When the pump lever of a workshop press is taken off, it lies in a hook between the two right-hand uprights, and this cross-piece carries the hook and holds the uprights' inner faces 130 mm apart. The hook comes with two M6 screws, one 22 mm above the other on the midline, which reach 7 mm past its back; measured from the point midway between them, bed pins may pass 65 mm below and 70 mm above, and the moving bed comes within 22 mm of the hook's back on the inner side. The lever weighs under 1 kg, so the hook brings about 10 N, the press stands in damp rooms, and we build 1,500 a year.

This is a tie between two uprights with a lightly loaded hook on it, so plain flat bar will do: S235, 47.6 x 6.35 mm, sawn to 130 mm. The bar's own faces and edges serve as they are, and its two sawn ends butt against the uprights and are welded there.

The hook's screws go into two M6 threads cut right through the bar. At 6.35 mm they are about one diameter long, plenty for 10 N, and the screws come through by 0.6 mm. No loose nuts are needed behind.

The threads sit 11 mm above and below the middle, which leaves 9.8 mm of steel between each hole and the bar's edge. The bar reaches 23.8 mm each way from its middle, so it stays more than 40 mm from the bed pins. It is tumbled, then powder coated with the frame against the damp; both threads are plugged for the coating, or the powder would keep the screws out.

CAD program (CadQuery, mm):

```python
"""Hook spacer."""

import cadquery as cq

SIDES = (-1, 1)


def inch(size):
    """A size of inch stock, in mm."""
    return round(25.4 * size, 3)


MEDIUM = 6.35
LEG_GAP = 130
SPACER_H = inch(15 / 8)
HOOK_SCREW_PITCH = 22

result = (
    cq.Workplane("YZ")
    .rect(LEG_GAP, SPACER_H)
    .pushPoints([(0, s * HOOK_SCREW_PITCH / 2) for s in SIDES])
    .circle(6 / 2)  # M6
    .extrude(MEDIUM / 2, both=True)
)
```
